- Main length of a port outer wing: 585 mm, Clark Y, chord 280 mm tapering to 241.
- Datum: leading edge on the flat underside, at the inboard end; x aft, y outboard, z up.
- An 18 mm spar runs right through at x 97, z 15.5, and is bonded.
- The inboard shell lies 5° flatter. Both end neighbours have 5.2 mm holes, 7 mm deep, at 63% of the chord, z 10.
- Aileron: hinged on the underside, 30 mm ahead of the trailing edge, from y 116.5 to beyond the outboard end. Its bay starts at y 114, as it shortens in the cold.
- Servo: 30 × 10 × 35 mm, two 2.2 mm tapping screws from below. Its axis is 89 mm ahead of the hinge at y 325, z 6.5. A 52 × 80 × 0.5 mm cover must lie flush.
- Loads at 4 g, with the tip: 61 N net lift. Aileron: 8 N.
- Rain, −10 to +40 °C; 60 a year.

With the spar carrying the bending, the shell has to hold its section, the servo and the aileron's hinge. I make it in sintered nylon with a 0.8 mm skin, so that ribs and servo posts grow with it.

Ribs 1 mm thick stand at 85, 170, 260, 415 and 500 mm. The wide gap between 260 and 415 is the servo's bay. Windows in the ribs save mass, let the powder out and pass the servo's lead. Four stringers under the top skin raise its buckling stress to an estimated 3.5 MPa, against 2.2 at 4 g; this is to be tested.

The servo's opening has a ledge, 0.5 mm deep, so the cover sits flush. Two 5.6 mm posts take the servo's screws.

The inboard end is cut at half the 5° bend. A 5 mm peg, 6 mm long, stands at each end and keeps the neighbours from turning about the spar while the glue sets.

The part in FreeCAD (millimetres):

```python
"""Outer panel left. Built as the starboard one, with y outboard, and mirrored last: the result's outboard end lies at y -585."""

import math
import FreeCAD as App
import Part
from FreeCAD import Vector

PLAY = 0.2
PILOT = 1.7
FOIL = [(96, 1.35, 0), (90, 2.85, 0), (80, 5.25, 0), (70, 7.35, 0), (60, 9.15, 0), (50, 10.5, 0), (40, 11.4, 0), (30, 11.7, 0), (20, 11.35, 0),
        (15, 10.7, 0.12), (10, 9.6, 0.42), (5, 7.9, 0.93), (2.5, 6.5, 1.47), (1.25, 5.55, 1.93)]
FOIL_NOSE, FOIL_FLAT, EDGE = 3.5, 20, 1
DIHEDRAL = 5
CHORD = 280
TAPER = 0.066
TIP_SEAM = 585  # the panels are bonded from lengths that fit the sintering chamber
SKIN, RIB = 0.8, 1
PANEL_RIBS = (85, 170, 260, 415, 500)
STRINGER = 7
PANEL_STRINGERS = range(40, 146, 35)
LOW_STRINGER, LOW_STRINGERS = 4, range(52, 188, 45)
SPAR_X = 97
SPAR_Z = 15.5
JOINER = (18, 1.2)
LOCK_X = 80
PEG = (0.63, 10, 5, 6)  # clocks each bonded seam: share of the chord, height, diameter, length
AILERON_SPAN = (114, 801)
AILERON_CHORD = 30
HINGE_GAP = 0.5
HORN_STATION = 325
SERVO_X = -89
SERVO_Z = 6.5
SERVO_COVER = (-103, -51, -12, 68)
COVER_THICK = 0.5
SERVO_LUGS = (-10.5, 25.5)
SERVO_LUG_Z = -15
ARM_MID = 3.5
ABOVE = Vector(0, 0, 1)
STARBOARD = Vector(0, 1, 0)
PORT = Vector(0, -1, 0)
FAR = 2000


def spot(at, way=ABOVE):
    """A place whose z points along way."""
    return App.Placement(Vector(*at), App.Rotation(ABOVE, way))


def chord_at(station):
    return CHORD - TAPER * station


def hinge_frame():
    """On an outer panel: y along the aileron's hinge, with the horn at the origin."""
    return App.Placement(Vector(chord_at(HORN_STATION) - AILERON_CHORD, HORN_STATION, 0),
                         App.Rotation(ABOVE, math.degrees(math.atan(TAPER))))


def servo_place(arm_at, way):
    """A servo's case, from the middle of its arm and the way of its output."""
    return spot(arm_at, way) * spot((0, 0, -ARM_MID))


def lug_places(case, side):
    """Screws on the lugs of a thin servo, with their heads toward that side of the case."""
    return [case * spot((x, side, SERVO_LUG_Z), Vector(0, side, 0)) for x in SERVO_LUGS]


AILERON_BAY = [(s - HORN_STATION) * math.hypot(1, TAPER) for s in AILERON_SPAN]


def wing_servo():
    return servo_place((SERVO_X, 0, SERVO_Z), PORT)


def barrel(d, z0, z1, place=App.Placement()):
    """A boss or pin along z, at a place."""
    return Part.makeCylinder(d / 2, z1 - z0, Vector(0, 0, z0)).transformed(place.toMatrix())


def block(x, y, z, place=App.Placement()):
    """A block between three pairs of sizes, at a place; a single size is a width about the middle."""
    spans = [sorted(v) if isinstance(v, tuple) else (-v / 2, v / 2) for v in (x, y, z)]
    corner = Vector(*[a for a, b in spans])
    return Part.makeBox(*[b - a for a, b in spans], corner).transformed(place.toMatrix())


def spline(points, marks):
    curve = Part.BSplineCurve()
    curve.interpolate(Points=points, Parameters=marks)
    return curve.toShape()


def curve_inside(points, marks, wall):
    """The points of an outline that runs anticlockwise in x and y, moved in by wall."""
    if not wall:
        return points
    curve = spline(points, marks)
    tangents = [curve.tangentAt(m) for m in marks]
    return [p + Vector(-t.y, t.x, 0) * wall for p, t in zip(points, tangents)]


def wing_section(y, chord, wall=0):
    """The aerofoil across the span at y."""
    rows = [(x, top) for x, top, _ in FOIL] + [(0, FOIL_NOSE)] + [(x, low) for x, _, low in FOIL[::-1] if x <= FOIL_FLAT]
    points = [Vector(chord, EDGE, 0)]
    for k, (x, z) in enumerate(rows):
        least = EDGE + 1.2 + (100 - x) / 10 if k < len(FOIL) and x > 80 else 0
        points.append(Vector(chord * x / 100, max(chord * z / 100, least), 0))
    marks = [0.0] + [10 + math.sqrt(x) * (-1 if k < len(FOIL) else 1) for k, (x, _) in enumerate(rows)]
    points, first = curve_inside(points, marks, wall), int(wall > 0)
    points = [Vector(p.x, y, p.y) for p in points[first:-1]] + [Vector(points[-1].x, y, wall)]
    heel = Vector(points[0].x, y, wall)
    return Part.Wire([spline(points, marks[first:]),
                      Part.LineSegment(points[-1], heel).toShape(),
                      Part.LineSegment(heel, points[0]).toShape()])


SPAR_AXIS = spot((SPAR_X, 0, SPAR_Z), STARBOARD)


def wing_body(y0, y1, taper=0, wall=0):
    return Part.makeLoft([wing_section(y, CHORD - taper * y, wall) for y in (y0, y1)], True, True)


def slot(x0, x1, z, high, y0, y1):
    """A round-ended bar along the span, between x0 and x1 and about the height z."""
    r = high / 2
    a, b = x0 + r, x1 - r
    outline = Part.Wire([
        Part.LineSegment(Vector(a, y0, z - r), Vector(b, y0, z - r)).toShape(),
        Part.Arc(Vector(b, y0, z - r), Vector(x1, y0, z), Vector(b, y0, z + r)).toShape(),
        Part.LineSegment(Vector(b, y0, z + r), Vector(a, y0, z + r)).toShape(),
        Part.Arc(Vector(a, y0, z + r), Vector(x0, y0, z), Vector(a, y0, z - r)).toShape(),
    ])
    return Part.Face(outline).extrude(Vector(0, y1 - y0, 0))


def rib(y0, y1, chord, spar):
    """A lightened rib, with a collar round the spar"""
    web = block((-5, CHORD + 5), (y0, y1), (-5, 45))
    for x0, x1, z, high in [(0.07 * chord, LOCK_X - 10, 0.056 * chord, 0.055 * chord),
                            (SPAR_X + 18, 0.61 * chord, 0.046 * chord, 0.058 * chord),
                            (0.65 * chord, 0.8 * chord, 0.028 * chord, 0.028 * chord)]:
        web = web.cut(slot(x0, x1, z, high, y0 - 1, y1 + 1))
    return web.fuse(barrel(spar + 2.2, y0 - 4, y1 + 4, SPAR_AXIS))


def stringers(places, y0, y1, low_end, taper=0):
    """Webs along the span, under the top skin and on the bottom one"""
    def top(x, y):
        chord = CHORD - taper * y
        (x1, z1, _), (x0, z0, _) = next((a, b) for a, b in zip(FOIL, FOIL[1:]) if b[0] <= 100 * x / chord)
        return chord * (z0 + (z1 - z0) * (100 * x / chord - x0) / (x1 - x0)) / 100

    webs = []
    for x in places:
        start = x - SKIN / 2
        corners = [Vector(start, y0, top(x, y0) - STRINGER), Vector(start, y1, top(x, y1) - STRINGER),
                   Vector(start, y1, 45), Vector(start, y0, 45)]
        webs.append(Part.Face(Part.makePolygon(corners + corners[:1])).extrude(Vector(SKIN, 0, 0)))
    return webs + [block(SKIN, (y0, low_end), (-5, LOW_STRINGER), spot((x, 0, 0))) for x in LOW_STRINGERS]


def peg_place(y, way=STARBOARD):
    """On an outer panel, at a bonded seam; z along the span."""
    return spot((PEG[0] * chord_at(y), y, PEG[1]), way)


def mitre(way):
    """All that lies beyond the plane which halves the dihedral's bend, as the panel on that side of it sees it."""
    tilt = App.Placement(Vector(0, 0, 0), App.Rotation(Vector(1, 0, 0), way * DIHEDRAL / 2))
    return block(FAR, (0, way * 50), 200, tilt)


def aileron_bay(grown=0):
    return block((-HINGE_GAP - grown, 60), (AILERON_BAY[0] - grown, AILERON_BAY[1] + grown), 60, hinge_frame())


def dowel(d, long):
    pin = barrel(d, 0, long)
    return pin.makeChamfer(d / 10, [e for e in pin.Edges if isinstance(e.Curve, Part.Circle)])


def make_outer_panel_right():
    hinge = hinge_frame()
    lugs = lug_places(hinge * wing_servo(), -1)
    x0, x1, y0, y1 = SERVO_COVER

    inside = [rib(-5, 2.4, CHORD, JOINER[0])]
    for y in PANEL_RIBS:
        inside.append(rib(y, y + RIB, chord_at(y), JOINER[0]))
    inside.append(rib(TIP_SEAM - RIB, TIP_SEAM + 3, chord_at(TIP_SEAM), JOINER[0]))
    inside += stringers(PANEL_STRINGERS, 0, PANEL_RIBS[-1] + RIB, PANEL_RIBS[2] + RIB, TAPER)
    inside += [barrel(PEG[2] + 4, -3, 3, peg_place(y)) for y in (0, TIP_SEAM)]
    inside.append(aileron_bay(SKIN))
    inside.append(block((x0 - 2, x1 + 2), (y0 - 2, y1 + 2), (-1, COVER_THICK + SKIN), hinge))  # the cover's ledge
    inside += [barrel(5.6, -35, -2, lug) for lug in lugs]
    inside = inside[0].multiFuse(inside[1:]).removeSplitter()

    holes = [
        barrel(JOINER[0] + 0.3, -9, TIP_SEAM + 9, SPAR_AXIS),
        aileron_bay(),
        block((x0 - PLAY, x1 + PLAY), (y0 - PLAY, y1 + PLAY), (-1, COVER_THICK), hinge),
        block((x0 - 1.5, x1 - 3), (-4, 4), (COVER_THICK - 0.1, 2), hinge),
        block((x0 + 0.5, x1 - 3), (y0 + 4, y1 - 4), (-1, 2), hinge),
    ]
    holes += [barrel(PILOT, -8, 0, lug) for lug in lugs]
    holes = holes[0].multiFuse(holes[1:]).removeSplitter()

    panel = wing_body(-2, TIP_SEAM, TAPER)
    panel = panel.cut(wing_body(-3, TIP_SEAM + 1, TAPER, SKIN).cut(inside))
    panel = panel.cut(holes)
    panel = panel.cut(mitre(-1))
    pin = dowel(PEG[2], PEG[3] + 2)
    for place in (peg_place(0, PORT), peg_place(TIP_SEAM)):
        panel = panel.fuse(pin.transformed((place * spot((0, 0, -2))).toMatrix()))
    return panel.removeSplitter()


right = make_outer_panel_right()

result = right.mirror(Vector(0, 0, 0), Vector(0, 1, 0))
Part.show(result)
```
